An aluminium can round a crawler's drive motor needs its outboard end closed for good against 6 bar of sea water, since the motor goes in from the other end. There the can is 80 mm across four flats with corners on a 100 mm circle, and its room is 75 mm square with corners of 15.5 mm radius. Nothing may stand more than 17 mm beyond the can's end, where the wheel's outer face lies, or rise above the can's upper flat or below its lower one; the end gets knocked in handling, and 40 are needed a year.

This end never opens, so a weld replaces seal and screws. The sea presses the cap onto the can, and the weld has mainly to be tight. The cap is 6061 like the can, so both can be welded and aged together.

It is turned from bar. A 74.8 mm spigot, 5 mm long, centres it between the room's four sides, and the face outside the spigot covers the room's corners. Inside it is hollowed to 69 mm, which leaves an end wall of 3 mm: 0.75 x 0.6 x (34.5/3)² = 60 MPa with its edge held.

Outside, a 2 mm rim runs into a cone from 100 down to 78 mm, so a knock meets a slope instead of a sharp corner. The height is 10 mm of the 17 allowed. Two flats, 80 mm apart, are milled to match the can above and below; the sides stay round and stand proud of the can.

The model, in FreeCAD:

```python
"""Can cap. Welded on, so that the can's square room can be cut right through. z runs outboard from the can's end, y up."""

import FreeCAD as App
import Part
from FreeCAD import Vector

WELD_GAP = 0.1
LEAD = 0.5
CAN_D = 100
CAN_AF = 80
CAN_ROOM = 75
CAN_CAP_SPIGOT = 5
CAN_CAP_T = 3
CAN_CAP_L = 10
CAN_END_D = 78


def turn(profile):
    """Revolves a half section of (diameter, z) corners about z."""
    points = [Vector(d / 2, 0, z) for d, z in profile]
    section = Part.Face(Part.makePolygon(points + points[:1]))
    return section.revolve(Vector(0, 0, 0), Vector(0, 0, 1), 360)


spigot_d = CAN_ROOM - 2 * WELD_GAP
cap = turn([(CAN_ROOM - 6, -CAN_CAP_SPIGOT), (spigot_d - 2 * LEAD, -CAN_CAP_SPIGOT), (spigot_d, -CAN_CAP_SPIGOT + LEAD), (spigot_d, 0), (CAN_D, 0), (CAN_D, 2),
            (CAN_END_D, CAN_CAP_L), (0, CAN_CAP_L), (0, CAN_CAP_L - CAN_CAP_T), (CAN_ROOM - 6, CAN_CAP_L - CAN_CAP_T)])
flats = Part.makeBox(2 * CAN_D, CAN_AF, 4 * CAN_CAP_L, Vector(-CAN_D, -CAN_AF / 2, -2 * CAN_CAP_L))

result = cap.common(flats)
Part.show(result)
```
